- In each pole of an isolating switch, a turning rotor carries four copper blades, two on each face of the fixed terminals. This part presses the two blades of one face home, with 22 N at each of their four contact domes.
- Datum: rotor centre; x along the blades, y across them, z from the pole's mid-plane.
- Rotor: an opening 16.2 mm wide runs through it along x, with 0.5 mm corner radii. Its wall at z 7.25 has a central pip, 2 mm across and 0.4 mm high.
- Blades: 8 mm wide, at y ±4.05. Their backs lie at z 5.2 with the switch closed and 4.95 with it open. Behind each dome, at x ±20, is a hollow 4.5 mm across.
- Assembly: pushed in along x, after the blades.
- Room outside the rotor: z 7.5, radius 25.5 mm.
- Surroundings: dry cabinet, warm copper, contact grease.
- Quantity: 180,000 a year.

Between wall and blades there is only 7.25 - 5.2 = 2.05 mm, too low for coils, so one bowed leaf serves all four domes. It is stamped and bent from 0.6 mm stainless spring strip, which needs no plating. 

- Slits 2.2 mm wide fork both ends, so each dome has its own finger.
- The fingers touch the blades 16.6 mm from the centre, about 1 mm short of the hollows. There they bend back, so no cut edge slides on the copper.
- A 2.2 mm central hole snaps over the pip and holds the leaf.
- The 15.2 mm width fits between the opening's corner radii.
- Stress at the hole: 44 N x 14.1 mm / (13 x 0.6² / 6 mm³) = about 800 MPa, which calls for hard-rolled strip.
- Bowed further when free, it gives about 1.2 mm at the ends, so the blades' 0.25 mm movement costs about a fifth of the force.

The part in CadQuery (millimetres):

```python
"""Contact spring. A bowed leaf, forked at both ends: its middle bears on the rotor, and a turned-down toe behind each dome.

Drawn as fitted. Z = 0 is the rotor's wall, at the brief's z 7.25, and Z runs from there toward the blades.
"""

from math import cos, radians, sin
import cadquery as cq

FIT = 0.1
BAR_T = 4
OPENING_W = 16.2
OPENING_H = 14.5
PIP_D = 2
BLADE_T = 2.5
DOME_AT = 20
DOME_H = 0.7
BLADE_BACK = BAR_T / 2 + DOME_H + BLADE_T
LEAF_T, LEAF_W, LEAF_TIP, LEAF_FLAT, LEAF_R = 0.6, OPENING_W - 1, 14, 5, 2.5
LEAF_ANGLE = 6
TOE_ANGLE = 15
TOE_L = 2
SLIT_W = PIP_D + 2 * FIT
SLIT_FROM = 9.5
LEAF_RISE = OPENING_H / 2 - BLADE_BACK - LEAF_T
LEAF_ARM = (LEAF_RISE - (2 * LEAF_R + LEAF_T) * (1 - cos(radians(LEAF_ANGLE)))) / sin(radians(LEAF_ANGLE))


def leaf_outline(reach):
    side = [(-reach, LEAF_TIP / 2), (-SLIT_FROM, LEAF_W / 2), (SLIT_FROM, LEAF_W / 2), (reach, LEAF_TIP / 2)]
    return (
        cq.Workplane("XY")
        .polyline([(x, -y) for x, y in side] + side[::-1])
        .close()
        .extrude(OPENING_H)
        .edges("|Z and (<X or >X)")
        .fillet(0.5)
    )


a, b, r = radians(LEAF_ANGLE), radians(TOE_ANGLE), LEAF_R + LEAF_T / 2
# centres of the two bends, and the end of the leaf's middle line
knee = cq.Vector(LEAF_FLAT / 2, LEAF_R + LEAF_T)
ball = knee + cq.Vector(sin(a), -cos(a)) * (2 * r) + cq.Vector(cos(a), sin(a)) * LEAF_ARM
tip = ball + cq.Vector(sin(b), cos(b)) * r + cq.Vector(cos(b), -sin(b)) * TOE_L


def on_knee(radius, angle):
    return knee.x + radius * sin(angle), knee.y - radius * cos(angle)


def on_ball(radius, angle):
    return ball.x + radius * sin(angle), ball.y + radius * cos(angle)


inner, outer = LEAF_R, LEAF_R + LEAF_T
leaf = (
    cq.Workplane("XZ", origin=(0, LEAF_W, 0))
    .moveTo(0, 0)
    .lineTo(LEAF_FLAT / 2, 0)
    .threePointArc(on_knee(outer, a / 2), on_knee(outer, a))
    .lineTo(*on_ball(inner, -a))
    .threePointArc(on_ball(inner, (b - a) / 2), on_ball(inner, b))
    .lineTo(tip.x - LEAF_T / 2 * sin(b), tip.y - LEAF_T / 2 * cos(b))
    .lineTo(tip.x + LEAF_T / 2 * sin(b), tip.y + LEAF_T / 2 * cos(b))
    .lineTo(*on_ball(outer, b))
    .threePointArc(on_ball(outer, (b - a) / 2), on_ball(outer, -a))
    .lineTo(*on_knee(inner, a))
    .threePointArc(on_knee(inner, a / 2), on_knee(inner, 0))
    .lineTo(0, LEAF_T)
    .close()
    .extrude(2 * LEAF_W)
    .mirror("YZ", union=True)
)

slits = (
    cq.Workplane("XY")
    .circle(SLIT_W / 2)
    .extrude(OPENING_H)
    .pushPoints([(DOME_AT, 0), (-DOME_AT, 0)])
    .slot2D(2 * (DOME_AT - SLIT_FROM) + SLIT_W, SLIT_W)
    .extrude(OPENING_H)
)

result = leaf.intersect(leaf_outline(tip.x + LEAF_T / 2 * sin(b))).cut(slits)
```
